Under the front edge of a wafer port plate, a trough holds harnesses and the plugs of a lamp board. A cover is wanted for its left part, removable alone so that the plugs can be reached. Datum: port centre, x right, y rear, seen from above.

- Lugs with M3 threads stand at (55, −184), (−18, −184), (−95, −184) and (−163, −160). Their faces lie 4 mm inside the plate's underside, and nothing may stand out below that.
- The plate's rim has its inner faces at x = −169.5 and y = −190, with a 21 mm corner radius.
- A neighbouring cover begins at x = 62.5.
- Keep clear of a hook bracket (x −5 to 25, y above −162.5) and a laser mount (x −58 to −26, y above −159).
- It carries only the weight of loose wires.
- 300 a year.

With no load to speak of, a flat laser-cut sheet is the cheapest answer; there is nothing to bend. I choose 5052, 1.52 mm thick. With a 2.4 mm pan head on top that makes 3.92 mm, just inside the 4 mm recess.

The outline follows the rim with 0.5 mm of play, including the rounded corner, and stops 0.5 mm short of the next cover. Its rear edge runs at y = −167, which is 4.5 mm clear of the hook bracket and 8 mm clear of the laser mount. Left of x = −95 nothing is in the way, so the sheet widens there to y = −150 and takes in the fourth lug.

Four 3.4 mm holes match the lugs. Outside corners are rounded to 1.5 mm for fingers.

The model, in CadQuery:

```python
"""Front left cover."""

import cadquery as cq

SHEET = 1.52
CLEAR = {1.6: 1.8, 2.5: 2.9, 3: 3.4, 4: 4.5, 5: 5.5}
PLATE_HALF = 173.5
PLATE_FRONT = -194
PLATE_R = 25
PLATE_RIM = 4
FRONT_LEFT_COVER_SCREWS = [(55, -184), (-18, -184), (-95, -184), (-163, -160)]

inset = PLATE_RIM + 0.5
left = -PLATE_HALF + inset
front = PLATE_FRONT + inset
screws = FRONT_LEFT_COVER_SCREWS

result = (
    cq.Workplane("XY")
    .polyline([(left, front), (62, front), (62, -167), (-95, -167), (-95, -150), (left, -150)])
    .close()
    .extrude(SHEET)
    # sharp outside corners
    .edges("|Z")
    .edges(">X or >Y")
    .fillet(1.5)
    # inside corner
    .edges("|Z")
    .edges(cq.selectors.NearestToPointSelector((-95, -167, SHEET / 2)))
    .fillet(3)
    # plate corner
    .edges("|Z")
    .edges(cq.selectors.NearestToPointSelector((left, front, SHEET / 2)))
    .fillet(PLATE_R - inset)
    # screw holes
    .faces(">Z")
    .workplane(origin=(0, 0, 0))
    .pushPoints(screws)
    .hole(CLEAR[3])
)
```
